Our vacuum chamber has a spare side port, normally shut by a blank, where users may later fit equipment to the CF160 standard (ISO 3669). Design the flange on its tube; 20 a year.

Distances are from the chamber's upright axis. The shell's outside is at 190.5 mm. The port's tube, Ø152.4 with a 2 mm wall, ends at 245, and the sealing plane is at 250. The blank is 22 mm thick and has 20 holes of Ø8.4 on Ø181, which straddle the upright and level centre lines. Its bolts are M8 × 40 and go in from outside; nobody should need to reach behind the flange. A copper gasket, Ø171.25 × 2 mm, lies between the two and is cut by an edge of Ø166.1 on each side.

Vacuum reaches 5 × 10⁻⁸ mbar after baking at 120 °C. The seam to the tube must leave no gap toward the vacuum.

A port for unknown equipment has to follow the standard: Ø203 × 22 mm, with 20 M8 threads on Ø181. The threads are cut in the flange itself. The bolts reach 40 − 22 = 18 mm into it, and no nuts have to be held in the 37.5 mm between flange and shell.

The knife edge is Ø166.1 with a 20° flank, in a Ø171.4 recess that centres the gasket. Its tip lies 0.65 mm below the face, so it is safe when the flange is laid down. With the faces closed, it bites 1 − 0.65 = 0.35 mm into each side of the copper. Air presses the blank on with 0.1 × π/4 × 166² = 2.2 kN; the bolts are there to squeeze the gasket.

At the back, a Ø152.6 socket takes the tube and stops 5 mm behind the face. A socket of Ø152.4 would have no play on the Ø152.4 tube, which might not go in. Tubes vary, so the socket is bored to 0.2 mm over the tube's measured diameter; Ø152.6 suits a tube of exactly 152.4. The bore of 148.4 is flush with the tube's, and the seam is welded from inside. The flange, with its knife edge, is turned from 304L hollow bar; the threads are cut on the mill.

CAD program (OpenSCAD, mm):

```openscad
// CF160 flange. z = 0 is the sealing plane, 250 mm from the chamber's axis, and +z points away from the chamber.

$fn = 360;

d = 203;
t = 22;
bolts = 20;
bolt = 8;
circle_d = 181;
recess = 171.4;
knife = 166.1;
tube = 152.4;
wall = 2;
edge = 0.8;
KNIFE_DEPTH = 0.65;
KNIFE_FLOOR = 1.2;
KNIFE_ANGLE = 20;
KNIFE_ROOT = 1;  // a flat between the flank and the wall
TUBE_SETBACK = 5;  // a port's tube ends this far behind the flange's face
TUBE_PLAY = 0.2;  // on the diameter; the socket is bored this much over the tube as measured
eps = 0.01;

// The holes straddle the flange's centre line.
module bolt_circle() {
    for (k = [0 : bolts - 1])
        rotate([0, 0, (k + 0.5) * 360 / bolts])
            translate([circle_d / 2, 0, 0])
                children();
}

// A turned ring with broken outer edges.
module disc(d, start, end, bore, edge) {
    r = d / 2;
    rotate_extrude()
        polygon([
            [bore / 2, start], [r - edge, start], [r, start + edge],
            [r, end - edge], [r - edge, end], [bore / 2, end]
        ]);
}

// The sealing recess of a CF face that looks along +z.
module knife_edge() {
    tip = knife / 2;
    rim = recess / 2;
    foot = KNIFE_DEPTH + (rim - KNIFE_ROOT - tip) * tan(KNIFE_ANGLE);
    rotate_extrude()
        polygon([
            [0, eps], [rim, eps], [rim, -foot], [rim - KNIFE_ROOT, -foot],
            [tip, -KNIFE_DEPTH], [tip - 0.2, -KNIFE_FLOOR], [0, -KNIFE_FLOOR]
        ]);
}

module weld_flange() {
    difference() {
        disc(d, -t, 0, tube - 2 * wall, edge);
        translate([0, 0, -t - eps])
            cylinder(d = tube + TUBE_PLAY, h = t - TUBE_SETBACK + eps);
        knife_edge();
        bolt_circle()
            translate([0, 0, -t - eps])
                cylinder(d = bolt, h = t + 2 * eps, $fn = 96);
    }
}

weld_flange();
```
